- A 12 kV breaker's contact arm passes an open, earthed shutter at close range; this part insulates it there.
- Datum: the face on which the arm stands; z along the arm, toward its tip.
- Pole: a round resin boss, 70 mm in diameter, surrounds the arm's root and stands free of the pole's body from z −22 to its end at z 20. This part is carried by it alone.
- Arm: 40 mm in diameter. From z 125 to 195 it carries contact fingers, 63 mm across and 68 mm over their ring springs, which must stay free to move.
- Shutter: its steel edge stands 67 mm from the arm's axis, at z 47 to 50. Round either end of this part the way from steel to live metal must exceed 125 mm.
- In service the tip enters a tapered housing, whose bore is still 111 mm at z 170.
- Indoors, with condensation.
- 3600 a year.

Straight across, only 47 mm of air lies between shutter and arm. A tube of cast epoxy closes that way and sends any flashover round its ends.

It runs from z −20 to 170. At the mouth the way is then about 123 mm to the sleeve's edge and some 9 mm more to the fingers, just over the 125 asked. At the root the sleeve laps the boss by 40 mm. Silicone seals this joint and carries the sleeve. A straight 70.2 mm bore would leave it no room: 0.1 mm all round is less than two castings scatter. Nor would such a bore have any draft for its core. So the bore is 70.8 mm at z 20 and widens to 71.6 mm at z −20, which gives the silicone 0.4 to 0.8 mm all round and leaves 5.3 mm of wall. A ring in the mouth keeps the sleeve centred until the silicone has set, and is then taken out.

The resin gels under pressure round two cores, one drawn from each end. So beyond the boss the bore widens the other way, from 70.8 to 73.2 mm, which also leaves 2 mm round the fingers' springs. The outside is straight at 82.2 mm, and the wall thins from 5.7 mm at z 20 to 4.5 mm at the mouth. In the housing at least 14 mm remain all round.

The part in build123d (millimetres):

```python
"""Arm sleeve. Shrouds terminal, arm and tulip: round either of its ends, live metal lies over 125 from the open shutters."""

from build123d import *

SILICONE = (0.4, 0.8)  # all round the boss: at its end, and at the sleeve's root, where the core is drawn out
CONTACT_TIP = 855
TEST_Y = 80
TRAVEL = 200
POLE_Y = 300
TERMINAL_FACE = 100
ENGAGED = 20
ARM_BOSS_D, ARM_LAP, ARM_SLEEVE_WALL, ARM_SLEEVE_SHORT = 70, 20, 5, 25  # the sleeve laps the pole's boss so far to each side of the terminal's face
TULIP_TIP = CONTACT_TIP + ENGAGED - TEST_Y - TRAVEL - POLE_Y - TERMINAL_FACE  # tulip 35, from the terminal's face


def outline(*points):
    """A polygon; a third number rounds that corner."""
    with BuildSketch() as sketch:
        Polygon(*[p[:2] for p in points], align=None)
        for p in points:
            if len(p) > 2:
                fillet(sketch.vertices().sort_by_distance((p[0], p[1], 0))[0], p[2])
    return sketch.sketch


def half_section(*points):
    """The (radius, z) outline of a round piece."""
    return Plane.XZ * outline(*points)


end, wall = TULIP_TIP - ARM_SLEEVE_SHORT, ARM_SLEEVE_WALL
neck, root = [ARM_BOSS_D / 2 + bed for bed in SILICONE]  # the two cores meet at the neck
with BuildPart() as p:
    revolve(half_section((root, -ARM_LAP), (neck + wall + 0.7, -ARM_LAP, 2), (neck + wall + 0.7, end, 2), (neck + 1.2, end, 2), (neck, ARM_LAP)))

result = p.part
```
